- Job: join a drone's two centre plates at one arm, and carry that arm's folding hinge.
- Datum: the hinge axis, level and across the arm.
- Lower plate: top face 5 mm below the axis; 2.7 mm holes 9 and 20.5 mm inboard, 14.75 mm to each side.
- Upper plate: underside 33 mm above; 2.7 mm holes 7.5 mm inboard, 14.75 mm to each side. A latch's pivot screw comes down on the centre line, 4.5 mm inboard, with 6 mm of M3 thread.
- Arm: a knuckle 23.6 mm wide and 9 mm across turns 81° down on an M4 x 35 screw. When raised, the arm's end face bears on a plane 1 mm inboard of the axis.
- The arm's wires come through a 21 mm bore centred 16.5 mm above the axis.
- Load: 24.5 N upward, 325 mm out.
- Outdoors, dry. 18,000 a year.

Lift makes 24.5 x 0.325 = 8 N m, which pushes the bracket's top inward with about 250 N and pulls outward at the hinge. The side view therefore decides the shape, and that view stays the same across the width. An extruded 6061-T6 section, cut to 35 mm, gives it cheaply at 18,000 a year.

A milled gate, 24 mm wide, leaves two 5.5 mm cheeks for the knuckle and lets the wires through. The 6 mm bridge above it holds the latch's M3 thread at full depth. One cheek is drilled 4.2 mm and the other tapped M4, so the hinge needs no nut.

The flat stop face runs to the upper plate, where the arm has the longest lever against it. Behind it, a window leaves a 3 mm post and a slanting strut in each cheek. The foot reaches 24 mm inboard to take four M2.5 screws; two more enter from above. The part is anodised.

CAD program (OpenSCAD, mm):

```openscad
// Hinge bracket.

$fn = 96;

CLEAR_4 = 4.2;
PLATE_GAP = 38;
HINGE_R = 134;
HINGE_UP = 5;
HINGE_LUG = 5;
STOP_R = 133;
BRACKET_W = 35;
BRACKET_GAP = 24;
BRACKET_BRIDGE = 6;
BRACKET_BACK = 120;
BRACKET_TOE = 110;
BRACKET_FOOT = 6;
BRACKET_Y = (BRACKET_W + BRACKET_GAP) / 4;
BRACKET_TOP_SCREWS = [for (s = [1, -1]) [126.5, s * BRACKET_Y]];
BRACKET_FOOT_SCREWS = [for (x = [113.5, 125], s = [1, -1]) [x, s * BRACKET_Y]];
LATCH_R = 129.5;

top = PLATE_GAP - HINGE_UP;
eps = 0.01;

function unit(v) = v / norm(v);
function xy(c) = [c[0], c[1]];

// Points of the arc that rounds corner p, between its neighbours a and b
function arc(a, p, b, r) =
    let (
        u = unit(a - p),
        v = unit(b - p),
        half = acos(u * v) / 2,
        centre = p + unit(u + v) * r / sin(half),
        from = p + u * r / tan(half) - centre,
        start = atan2(from[1], from[0]),
        sweep = (180 - 2 * half) * sign(cross(-u, v)),
        n = ceil(abs(sweep) * $fn / 360)
    )
    [for (i = [0:n]) centre + r * [cos(start + sweep * i / n), sin(start + sweep * i / n)]];

// A polygon through corners [x, y, radius].
module outline(corners) {
    n = len(corners);
    polygon([
        for (i = [0:n - 1])
            each arc(xy(corners[(i + n - 1) % n]), xy(corners[i]), xy(corners[(i + 1) % n]), corners[i][2])
    ]);
}

// Upright holes between two heights, at spots [distance from the gate's centre, sideways].
module holes(d, spots, bottom, top) {
    for (s = spots)
        translate([s[0] - HINGE_R, bottom, s[1]])
            rotate([-90, 0, 0])
                cylinder(d = d, h = top - bottom);
}

// Seen from the side, about the hinge: x outward, y up. A window leaves a post and a slanting strut.
module bracket_section() {
    toe = BRACKET_TOE - HINGE_R;
    back = BRACKET_BACK - HINGE_R;
    stop = STOP_R - HINGE_R;
    foot = BRACKET_FOOT - HINGE_UP;
    difference() {
        outline([
            [toe, -HINGE_UP, 0.5],
            [HINGE_LUG, -HINGE_UP, 4.9],
            [HINGE_LUG, HINGE_LUG, 4.9],
            [stop, HINGE_LUG, 0.5],
            [stop, top, 0.5],
            [back + 2, top, 1],
            [back, foot, 3],
            [toe, foot, 1]
        ]);
        outline([
            [stop - 3, HINGE_LUG, 1],
            [stop - 3, top - 12, 1],
            [back + 3.5, top - 12, 1]
        ]);
    }
}

module hinge_bracket() {
    difference() {
        linear_extrude(BRACKET_W, center = true)
            bracket_section();

        // The gate for the arm's knuckle and wires
        translate([-30, 0, 0])
            rotate([90, 0, 90])
                linear_extrude(40)
                    offset(r = 6.5) offset(delta = -6.5)
                        translate([-20, -BRACKET_GAP / 2])
                            square([top - BRACKET_BRIDGE + 20, BRACKET_GAP]);

        // The hinge pin: clear on one side, tight on the other
        cylinder(d = CLEAR_4, h = BRACKET_W / 2 + eps);
        translate([0, 0, -BRACKET_W / 2 - eps])
            cylinder(d = 4, h = BRACKET_W / 2 + 2 * eps);

        holes(2.5, BRACKET_FOOT_SCREWS, -HINGE_UP - eps, 8 - HINGE_UP);
        holes(2.5, BRACKET_TOP_SCREWS, top - 8, top + eps);
        holes(3, [[LATCH_R, 0]], top - BRACKET_BRIDGE - eps, top + eps);
    }
}

hinge_bracket();
```
